A 1 kg battery pack hangs under the frame of a self-balancing board, pressed down by a cushion of EVA foam above it, 80 × 40 and squeezed from 4 thick to 2.8. Your part holds it up. In mm, x runs along the board, y across and z up from the wheel axis.

The wrapped pack is 130.6 wide from z 5 to −14, tapers to 115 at z −30 and ends at z −39.7, with bottom corners of 9.5 radius. These sizes hold from x 113.2 to 165.8; beyond, the rims of its end caps stand 1.3 proud all round, and the part should use them to keep the pack from sliding along x.

Four frame bosses face down at z 0, at x 122 and 160, y ±73.5, drilled for 3.5 mm tapping screws. A screwdriver needs a way 6.4 wide, straight up, to screws at (141, ±73). Cables pass below z −42.5. A 2 g bump adds up to 20 N to the foam's push. 60,000 a year.

The foam pushes all the time, and every bump adds a little. For the bumps I mould the cage in PA6, which is tough in thin sections. It is a trough with 2 mm walls that follows the pack with 0.2 to 0.5 mm of play at each side. Its underside is at z −41.7, above the cables.

The trough is 51 mm long, so it drops between the rims of the end caps with about 1 mm to spare at each end. The pack can slide no further than that before a rim meets its edge.

Eight windows in the bottom leave three straps, 8 to 10 mm wide, tied by three bars. That saves material where the load, mostly a pull along the straps, needs little of it. Two feet, 2.5 mm thick, reach out to the bosses, with a 3.9 mm hole for each screw. Each foot is notched between its screws for the screwdriver. The foam, at about 0.06 N/mm² over 3200 mm², pushes with some 190 N; the pack's weight and a bump make that 220 N. Each foot takes half of it, 6.7 mm from the middle of the wall to the screws: 740 N mm, or 22 N/mm² in 51 mm of 2 mm wall. Moist PA6 yields at about twice that. But all save the bump's share, some 20 N/mm², stays on for good, and under that PA6 creeps. The foam slackens as the feet give, but how far the cage sinks toward the cables, 0.8 mm below it, is still to be measured on a moist cage left warm under its load for some weeks. If it comes to touch them, the foam must be softer. Everything draws straight up or down, so the mould needs no slides.

CAD program (CadQuery, mm):

```python
"""Battery cage. Three straps between two feet, tied by three bars; it grips the cells between the rims of their caps."""

import math
import cadquery as cq

DRAFT = 1  # degrees, where no other is named
DECK_SCREWS = [(x, s * y) for x, y in ((75, 36), (141, 73), (199, 73)) for s in (-1, 1)]
DRIVER_WAY = 6.4
BAY_SCREWS = [(x, y) for x in (122, 160) for y in (-73.5, 73.5)]  # into the frame's bosses
CELL_D = 18.4
CELL_PITCH = 18.6
SEPARATOR_T = 0.3
NEST = CELL_D + SEPARATOR_T + 0.04  # from a cell of the second row to one of the third
CELL_ROWS = (4.7, 4.7 - CELL_PITCH, 4.7 - CELL_PITCH - math.sqrt(NEST ** 2 - (CELL_PITCH / 2) ** 2))
WRAP_T = 0.3
CAGE_X, CAGE_T, CAGE_FOOT, CAGE_FOOT_Y, CAGE_PLAY = (114, 165), 2, 2.5, 77.5, 0.2

x0, x1 = CAGE_X
length, middle = x1 - x0, (x0 + x1) / 2


def cage_body(grow):
    """The pack's section, with its sides carried up to the frame's bosses at a draft."""
    r = CELL_D / 2
    lean = math.atan2(CELL_ROWS[1] - CELL_ROWS[2], CELL_PITCH / 2)
    half = [
        (2.5 * CELL_PITCH + r * math.tan(lean / 2) + CAGE_PLAY, CELL_ROWS[2] - r),
        (3 * CELL_PITCH + r + CAGE_PLAY, CELL_ROWS[1] - r * math.tan(math.pi / 4 - lean / 2)),
        (3 * CELL_PITCH + r + CAGE_PLAY + 0.6, CELL_ROWS[0] + r),
    ]
    return (
        cq.Workplane("YZ", origin=(x0 - 10, 0, 0))
        .polyline(half + [(-y, z) for y, z in reversed(half)])
        .close()
        .offset2D(WRAP_T + grow, "intersection")
        .extrude(length + 20)
        .edges("|X")
        .filter(lambda e: e.Center().z < 0)
        .fillet(r + WRAP_T + grow)
    )


def cage_length():
    return (
        cq.Workplane("XY", origin=(middle, 0, -50))
        .rect(length - 1.6, 180 - 1.6)
        .workplane(offset=50)
        .rect(length, 180)
        .loft(ruled=True)
    )


def window(a, b, y0, y1, root=-50, tip=-20):
    """An opening between the straps and bars, growing by the draft toward its root."""
    grow = (tip - root) * math.tan(math.radians(DRAFT))
    small = cq.Sketch().rect(b - a, y1 - y0).vertices().fillet(2)
    large = cq.Sketch().rect(b - a + 2 * grow, y1 - y0 + 2 * grow).vertices().fillet(2 + grow)
    return (
        cq.Workplane("XY", origin=((a + b) / 2, (y0 + y1) / 2, tip))
        .placeSketch(small, large.moved(cq.Location((0, 0, root - tip))))
        .loft(ruled=True)
    )


feet = (
    cq.Workplane("XY", origin=(middle, 0, -CAGE_FOOT))
    .pushPoints([(0, s * (64 + CAGE_FOOT_Y) / 2) for s in (-1, 1)])
    .rect(length - 1, CAGE_FOOT_Y - 64)
    .extrude(CAGE_FOOT)
    .edges("|Z")
    .fillet(2)
)

part = cage_body(CAGE_T).intersect(cage_length()).union(feet).cut(cage_body(0))

for a, b in ((x0 + 9, x0 + 20.5), (x1 - 20.5, x1 - 9)):
    for y0, y1 in ((-54, -32), (-24, -4), (4, 24), (32, 54)):
        part = part.cut(window(a, b, y0, y1))

screw_holes = cq.Workplane("XY", origin=(0, 0, -CAGE_FOOT)).pushPoints(BAY_SCREWS).circle(3.9 / 2).extrude(CAGE_FOOT)
part = part.cut(screw_holes)

# Notches for the screwdriver's way to the screws at (141, ±73); the pair at x 199 falls clear of this part.
for x, y in DECK_SCREWS[2:4]:
    inner, outer = y - math.copysign(DRIVER_WAY / 2, y), 1.3 * y
    driver_way = (
        cq.Workplane("XY", origin=(x, (inner + outer) / 2, -CAGE_FOOT))
        .rect(DRIVER_WAY, abs(outer - inner))
        .extrude(CAGE_FOOT)
        .edges("|Z")
        .fillet(DRIVER_WAY / 2 - 0.2)
    )
    part = part.cut(driver_way)

result = part
```
